Right half of a walking toy dog's trunk. Datum: x rearward, z up from the floor, y right from the joint with the left half. The flank cover seats at y 24. Diameters in mm, places as (x, z):
- gearbox pegs 3.6: (46, 69), (70, 73), y 9.3–12.3
- crank hub 6.8: (2, 64), y 17–25
- hip rod 4: (133, 64)
- neck pin 3: (2, 130), to y 22.5; its lever reaches y 16.5
- leg rod 4: 47 below that pin, swings 15° rearward
- tail trunnions 3: (109, 98), (128, 87)
- speaker 27 x 5: (−16.5, 79)
- board screws: (109.5, 87.5), (91.5, 66.5), face y 13
- cover screws: (−29, 83), (30, 56), (100, 60), face y 31
- battery box: x 28–103.5, y to 16.6, flange underside z 49.2
- leash 2.8: up through the roof, x 45, pulled with 90 N; its ferrule 5 bears under the roof, top z 109.3

Legs, inner faces at y 30.4, and head, at z 158, take 30 N sideways. 100,000 a year.

So many seats on one wall call for a moulding. ABS is tough enough for a dropped toy. I part it at the joint, with 1.5 mm walls and 0.6 degrees of draft, so that posts and sockets lie along the mould's opening.

The wall grows to 2.1 mm round the neck, where a push on the head arrives. Rails on the outside end at y 30.1, 0.3 mm from the legs, and take their side push before the crank and rods do.

Five screw pillars close the trunk. They are cored from outside to avoid sinks, and each has a 5.3 mm spigot that enters the left half. One pillar stands 6 mm ahead of the leash. A web ties it to a thick pad in the roof, so that 90 N pulls on a screw and not on the open seam.

A slot lets the leg rod swing. A ring locates the speaker over seven 3 mm sound holes.

The part in FreeCAD (millimetres):

```python
"""Right shell."""

import FreeCAD as App
import Part
from FreeCAD import Vector
import math


def polar(at, length, angle):
    """The point (x, z) at that distance and angle from another."""
    return at[0] + length * math.cos(math.radians(angle)), at[1] + length * math.sin(math.radians(angle))


def bearing(a, b):
    """The angle of the line from a to b."""
    return math.degrees(math.atan2(b[1] - a[1], b[0] - a[0]))


CRANK_AT = (2, 64)
FORK = 19
ROD_AT = (CRANK_AT[0], CRANK_AT[1] + FORK)
NECK_AT = (CRANK_AT[0], 130)
HIP_AT = (133, CRANK_AT[1])
NOD = 15
TAIL_AT = (121, 91)
TAIL_LEAN = 30
GEAR_ROOM = 7.6
SHAFT = 4
PLAY = 0.2
NECK_PIN = (3, 45)
WALL, DRAFT, TAPER = 1.5, 1, 0.8  # DRAFT: of openings and the neck's pad; TAPER: of pins and bosses; the shell's walls have 0.6
SHELL_SCREW = 2.6
SMALL_SCREW = 2.3
GEARBOX_Y = GEAR_ROOM + PLAY + WALL
GEARBOX_PEGS = [(46, 69), (70, 73)]
SHELL_Y, SHELL_Z, SHELL_EDGE = 24, 47.5, 6
SHELL = [(-25, SHELL_Z + 12, 12), (134, SHELL_Z + 12, 12), (114, 85, 24), (60, 87, 24.5), (29, 123, -11), (*NECK_AT, 9), (-19, 117, -8), (-25, 96, 12)]  # corners (x, z, radius)
LEASH_SCREW, LEASH_PAD = (39, 101), (14, 109.4)  # the screw beside the leash; length and underside of the pad in the roof that its ferrule pulls on
SHELL_SCREWS, TOWER_FLOOR = [(-24, 58), (-15, 99.5), LEASH_SCREW, (96, 100), (108, 57)], 8
NECK_PAD, NECK_WALL = [(-19, 102, 8), (14, 102, 8), (*NECK_AT, 12)], 2.1  # the wall is thicker here, where a push on the head comes into the trunk
UPPER_RAIL, LOWER_RAILS = (-7, 17, 74.5, 76), [(-14, 16, 52.5, 54), (126, 140, 52.5, 54)]  # x from, x to, z from, z to
COVER_SCREWS = [(-29, ROD_AT[1]), (30, 56), (100, 60)]
COVER_BOSS_Y = 31
SPEAKER_AT = (-16.5, 79)
SPEAKER_D = 27
BOARD_AT = (100.5, 77)
BOARD_Y = 13
BOARD_HOLES = [(9, 10.5), (-9, -10.5)]
LEASH_X = 45
LEASH_D = 2.8
LEVER_Y = (14, 16.5)
TAIL_POSTS = (-14, 8)
TRUNNION = 3
LEG_Y = 35
LEG_HALF = 4.6
CRANK_Y = (17, 24.9, 27.9)
CRANK_HUB = 6.8
RAIL_GAP = LEG_HALF + 0.3
BOX_X = (28, 103.5)
BOX_HALF = 16.6
TAIL = App.Placement(Vector(TAIL_AT[0], 0, TAIL_AT[1]), App.Rotation(Vector(0, 1, 0), TAIL_LEAN))


def belt(corners, y, grow=0):
    """The outline at y, drawn anticlockwise round circles (x, z, radius); a negative radius is a hollow corner."""
    corners = [(x, z, r + grow) for x, z, r in corners]
    pairs = list(zip(corners, corners[1:] + corners[:1]))
    outs = [bearing(a, b) - math.degrees(math.acos((a[2] - b[2]) / math.dist(a[:2], b[:2]))) for a, b in pairs]

    def point(at, angle):
        x, z = polar(at, at[2], angle)
        return Vector(x, y, z)

    edges = []
    for k, (a, b) in enumerate(pairs):
        turn = (outs[k] - outs[k - 1]) % 360 - 360 * (a[2] < 0)
        edges.append(Part.Arc(*(point(a, outs[k - 1] + turn * f) for f in (0, 0.5, 1))).toShape())
        edges.append(Part.LineSegment(point(a, outs[k]), point(b, outs[k])).toShape())
    return Part.Wire(edges)


def patch(x0, x1, z0, z1, r=0.5):
    """A rectangle with round corners."""
    return [(x0 + r, z0 + r, r), (x1 - r, z0 + r, r), (x1 - r, z1 - r, r), (x0 + r, z1 - r, r)]


def slab(corners, y0, y1, draft=0, grow=0):
    """Extrudes an outline across the dog from y0 to y1; with draft it narrows on the way."""
    inset = abs(y1 - y0) * math.tan(math.radians(draft))
    return Part.makeLoft([belt(corners, y0, grow), belt(corners, y1, grow - inset)], True, True)


def peg(start, end, d, draft=0):
    """A round boss, or a hole, that is d across at its end and widens toward its start by the draft."""
    way = end - start
    if not draft:
        return Part.makeCylinder(d / 2, way.Length, start, way)
    flare = way.Length * math.tan(math.radians(draft))
    return Part.makeCone(d / 2 + flare, d / 2, way.Length, start, way)


def spot(at, y=0):
    return Vector(at[0], y, at[1])


def post(at, y0, y1, d, draft=TAPER):
    return peg(spot(at, y0), spot(at, y1), d, draft)


def bore(at, y0, y1, d, draft=0):
    return post(at, y0, y1, d, draft)


def socket(at, y0, y1, d, draft=0, lead=0.4):
    """A bore with a lead-in at y0."""
    mouth = d + 2 * (abs(y1 - y0) - lead) * math.tan(math.radians(draft))
    return [bore(at, y0, y1, d, draft), bore(at, y0, y0 + math.copysign(lead, y1 - y0), mouth, 45)]


def pilot(mouth, end, screw):
    """The tapered hole in which a tapping screw forms its thread, 0.8 of its size at half depth."""
    return peg(mouth, end, 0.8 * screw - (end - mouth).Length * math.tan(math.radians(0.6)), 0.6)


def trunk_body(inset=0):
    """A half shell's body from its seam, with a round edge at its side; inset: the room behind a wall of that thickness."""
    top = SHELL_Y - inset
    body = slab(SHELL, 0, top, 0.6, -inset)
    return body.makeFillet(SHELL_EDGE - inset, [e for e in body.Edges if e.CenterOfMass.y > top - 0.01])


def screw_tower(body, at):
    """Half of a screwed pillar, cored from outside: the left takes the head, the right the thread, and they nest by a spigot."""
    floor, screw = TOWER_FLOOR, SHELL_SCREW
    body = body.fuse(post(at, SHELL_Y - 1, floor - WALL, 2 * screw + 2.6))
    body = body.fuse(post(at, floor, -1, 2 * screw + 0.1))
    body = body.cut(bore(at, SHELL_Y + 1, floor, 2 * screw, TAPER))
    return body.cut(pilot(spot(at, -1), spot(at, floor), screw))


def tail_post(x):
    p = TAIL.multVec(Vector(x, 0, 0))
    return p.x, p.z


def board_hole(u, v):
    return BOARD_AT[0] + u, BOARD_AT[1] + v


def trunk_room():
    (x, z), (length, underside) = LEASH_SCREW, LEASH_PAD
    room = trunk_body(WALL)
    room = room.cut(slab(NECK_PAD, SHELL_Y, SHELL_Y - NECK_WALL, DRAFT))
    room = room.cut(slab(patch(x - WALL / 2, x + WALL / 2, z, NECK_AT[1], 0.3), SHELL_Y, 0, 0.6))  # a web ties the roof to this pillar, so that a pull on the leash can't open the seam
    return room.cut(slab(patch(x, x + length, underside, NECK_AT[1]), SHELL_Y, 0, 0.6))


inside, outside = SHELL_Y - WALL, SHELL_Y
half = trunk_body().cut(trunk_room())
for at in SHELL_SCREWS:
    half = screw_tower(half, at)
for at in GEARBOX_PEGS:
    half = half.fuse(post(at, inside, GEARBOX_Y, 6.2))
    half = half.cut(socket(at, GEARBOX_Y, inside, 3.4, TAPER))
half = half.fuse(post(CRANK_AT, outside, CRANK_Y[1] - 0.3, CRANK_HUB + 3.6, 0))
half = half.fuse(post(CRANK_AT, inside, 20, CRANK_HUB + 3.4, 0))
half = half.cut(socket(CRANK_AT, CRANK_Y[1] - 0.3, 20, CRANK_HUB + 0.4))
half = half.fuse(post(HIP_AT, inside, 18, SHAFT + 3.4))
half = half.fuse(post(HIP_AT, outside, SHELL_Y + 1, SHAFT + 4.4, 0))
for y in (18, SHELL_Y + 1):
    half = half.cut(socket(HIP_AT, y, 21, SHAFT + 0.1))
for rail in (UPPER_RAIL, *LOWER_RAILS):
    half = half.fuse(slab(patch(*rail, 0.4), SHELL_Y - 1.2, LEG_Y - RAIL_GAP, 0.6))  # the legs bear on these, pushed from the side
for at in COVER_SCREWS:
    half = half.fuse(post(at, SHELL_Y - 1, COVER_BOSS_Y, 2 * SMALL_SCREW))
    half = half.cut(pilot(spot(at, COVER_BOSS_Y), spot(at, SHELL_Y - 0.4), SMALL_SCREW))
half = half.cut(slab(patch(NECK_AT[0] - 12, NECK_AT[0] + 12, NECK_AT[1] + 3.1, NECK_AT[1] + 12), 0, LEVER_Y[1] + 0.5, DRAFT))  # the neck lever's way out
half = half.fuse(post(NECK_AT, inside, LEVER_Y[1] + PLAY, 5.6))
half = half.cut(socket(NECK_AT, LEVER_Y[1] + PLAY, NECK_PIN[1] / 2 + 0.1, NECK_PIN[0] + 0.05))
rod_way = [(*polar(NECK_AT, math.dist(NECK_AT, ROD_AT), a), SHAFT / 2 + 0.8) for a in (-90.5, NOD - 89.5)]
half = half.cut(slab(rod_way, inside, outside))  # the shoulder rod's way
for x in TAIL_POSTS:
    half = half.fuse(post(tail_post(x), SHELL_Y - 1, 0, 6.2))
    half = half.cut(bore(tail_post(x), SHELL_Y + 1, 2.6, 3.4, TAPER))
half = half.cut(peg(*(spot(tail_post(x + s * 2.2)) for x, s in zip(TAIL_POSTS, (-1, 1))), TRUNNION + PLAY))
half = half.cut(slab(patch(-4.5, 4.5, 8, 24), 0, 11, 2).transformed(TAIL.toMatrix()))  # the tail's slot
half = half.cut(peg(Vector(LEASH_X, 0, 108), Vector(LEASH_X, 0, 116), LEASH_D + 0.1))
half = half.cut(slab(patch(BOX_X[0] - 0.6, BOX_X[1] + 0.6, SHELL_Z - 3, SHELL_Z + 3), 0, BOX_HALF + 0.35, DRAFT))
for x in (BOX_X[0] + 19, BOX_X[1] - 10):
    half = half.fuse(slab(patch(x - 0.75, x + 0.75, SHELL_Z + 2 * WALL + 0.35, SHELL_Z + 9, 0.3), SHELL_Y - 1, BOX_HALF + 0.6, 0.6))  # ribs over the battery box's flange
half = half.fuse(post(SPEAKER_AT, inside, inside - 2.5, SPEAKER_D + 3, 0))
half = half.cut(socket(SPEAKER_AT, inside - 2.5, inside, SPEAKER_D + 0.3, lead=0.6))
for at in (SPEAKER_AT, *(polar(SPEAKER_AT, 7, a) for a in range(0, 360, 60))):
    half = half.cut(bore(at, inside, outside, 3))
for at in BOARD_HOLES:
    half = half.fuse(post(board_hole(*at), inside, BOARD_Y, 5))
    half = half.cut(pilot(spot(board_hole(*at), BOARD_Y), spot(board_hole(*at), inside), SMALL_SCREW))

result = half.removeSplitter()
Part.show(result)
```
